Please design the cross-piece that backs the sweeper's soft front bumper. Its datum is the centre of its front face.

Two upright steel horns come from behind. Each is 6 mm thick and 50 mm high at its end, centred in height, with its middle 24 mm left or right of the datum. In front lies the bumper's back plate, 330 × 104 mm and centred, with M6 nuts 19 mm above and below the datum. The screws come in from behind, between the horns. Stay within the plate's outline. A lead leaves the plate 110 mm to one side and 40 mm up, through a 14 mm hole that must stay open.

Count on 800 N at either end when the machine runs into something off-centre. Expect spray, salt and stone chips. One per machine, 100 a year.

A flat bar is enough: S235, 60 × 8 mm, sawn to 290 mm. It is welded across the ends of the two horns and powder-coated with the frame.

The worst place is the outer face of a horn, 27 mm from the middle. From there 118 mm of bar stands free. An 800 N push at its end gives 94 N m, or 148 MPa on 640 mm³, against a yield of 235 MPa.

The 60 mm height gives 5 mm for a weld above and below each 50 mm horn. It also ends 3 mm under the lead's hole, which begins 33 mm above the datum.

Two 6.6 mm holes, 19 mm above and below the middle, let the M6 screws through. Between the horns there are 42 mm for the screw heads and a key.

The model, in OpenSCAD:

```openscad
// Bumper beam.

$fn = 96;

BUMPER_BEAM_T = 8;
BUMPER_SCREWS = [[0, -19], [0, 19]];
BUMPER_BEAM_SIZE = [290, 60];
SCREW_HOLE_D = 6.6;
eps = 0.01;

module holes(d, at) {
    for (p = at)
        translate([p[0], p[1], -BUMPER_BEAM_T - eps])
            cylinder(d = d, h = BUMPER_BEAM_T + 2 * eps);
}

difference() {
    translate([-BUMPER_BEAM_SIZE[0] / 2, -BUMPER_BEAM_SIZE[1] / 2, -BUMPER_BEAM_T])
        cube([BUMPER_BEAM_SIZE[0], BUMPER_BEAM_SIZE[1], BUMPER_BEAM_T]);
    holes(SCREW_HOLE_D, BUMPER_SCREWS);
}
```
